Three motors at a robot's elbow drive three shafts, one inside the other. This gear brings the second motor's torque to the middle shaft. z = 0 is that shaft's rear end, and z runs forward.

- Shaft seat: 34.02 mm across, z = 0 to 15, bored 21 mm inside for a bearing. After it the shaft is 34.96 mm.
- The shaft has a seat for a 6 × 4 × 12 parallel key, sunk 2.5 mm.
- Motor pinion: module 2, 25 teeth, 100 mm away. The step must be 3 to 1.
- Other gears turn at different speeds in front, from z = 18, and behind, from z = -4. Their motor pinions, also 100 mm away, are wider and reach z = 17 and z = -3.
- Torque 36 N m rated and 92 N m peak, reversing, at about 1,160 rpm.
- Grease bath; must not work loose between overhauls.
- 300 a year.

Three to one on 25 teeth is 75 teeth, and at module 2 that meets the 100 mm centres exactly. The rest is a question of room: 20 mm between the other two motors' pinions, which overlap this gear's rim.

I make it a plain disc, 15 mm wide, without a hub. It fills the shaft's seat and leaves 2 mm in front and 3 behind. The peak puts 92 / 0.075 = 1,230 N on the teeth, light for that width.

Looseness is the danger on a reversing drive. The bore is 34.00 mm, so it is pressed on with 0.02 mm of interference. Even with the shaft hollow, that gives about 37 MPa, but at a friction of 0.1 that holds only about 90 N m, short of the 92 N m peak. By the press fit alone, the gear could slip against its key. More interference would pinch the bearing inside the shaft, so I have the gear pressed on clean and dry with high-strength retaining compound. Even at 10 MPa over the 1,430 mm² of contact, that adds about 240 N m, and the joint holds about 330 N m, over three times the peak. The compound goes into the gear's bore, so that the excess comes out at the rear and can be wiped off. The bearing inside the shaft opens there too, and is plugged until that is done, as the compound would lock it. The key is then a safeguard. It stands only 1.5 mm out of the shaft and would suffer if it took every reversal by itself.

The gear is hobbed from 16MnCr5 and case-hardened for the flanks. Hardening can move the bore by as much as the whole interference, so the bore is ground to 34.00 mm afterwards.

CAD program (CadQuery, mm):

```python
"""J5 centre gear."""

import math
import cadquery as cq


def polar(radius, angle):
    return radius * math.cos(math.radians(angle)), radius * math.sin(math.radians(angle))


LEAD_IN = 0.5
BACKLASH = 0.06  # of the module, off each tooth

module = 2
teeth = 75
wide = 15
seat = 34  # ground after hardening, and pressed on with retaining compound
key_w, key_h, key_sunk = 6, 4, 2.5  # DIN 6885, low form


def half_tooth(module, teeth, radius):
    """Half the angle of a 20 degree involute tooth at a radius, with its share of the backlash."""
    base = module * teeth / 2 * math.cos(math.radians(20))
    involute = lambda angle: math.tan(angle) - angle
    return math.degrees((math.pi / 2 - BACKLASH) / teeth + involute(math.radians(20)) - involute(math.acos(min(base / radius, 1))))


def tip_d(module, teeth):
    return module * (teeth + 2)


# The blank, with a lead-in on each outer corner
gear = cq.Workplane("XY").circle(tip_d(module, teeth) / 2).extrude(wide).edges("%CIRCLE").chamfer(LEAD_IN)

# The seat, with a lead-in at the top
gear = gear.cut(cq.Workplane("XY").circle(seat / 2).extrude(wide))
gear = gear.faces(">Z").edges(cq.selectors.RadiusNthSelector(0)).chamfer(0.3)

# A keyway toward +x
keyway_top = seat / 2 + key_h - key_sunk + 0.3
gear = gear.cut(cq.Workplane("XY").box(keyway_top, key_w, wide, centered=(False, True, False)))

# Involute teeth, one tooth on +x
pitch = module * teeth / 2
root, tip = pitch - 1.25 * module, pitch + 1.3 * module
radii = (root, (root + tip) / 2, tip)
lower = [polar(r, half_tooth(module, teeth, r)) for r in radii]
upper = [polar(r, 360 / teeth - half_tooth(module, teeth, r)) for r in radii]
gap = (
    cq.Workplane("XY")
    .moveTo(*lower[0])
    .threePointArc(lower[1], lower[2])
    .lineTo(*upper[2])
    .threePointArc(upper[1], upper[0])
    .close()
    .extrude(wide)
    .val()
)
gaps = cq.Workplane("XY").polarArray(0, 0, 360, teeth).eachpoint(lambda loc: gap.moved(loc))

result = gear.cut(gaps)
```
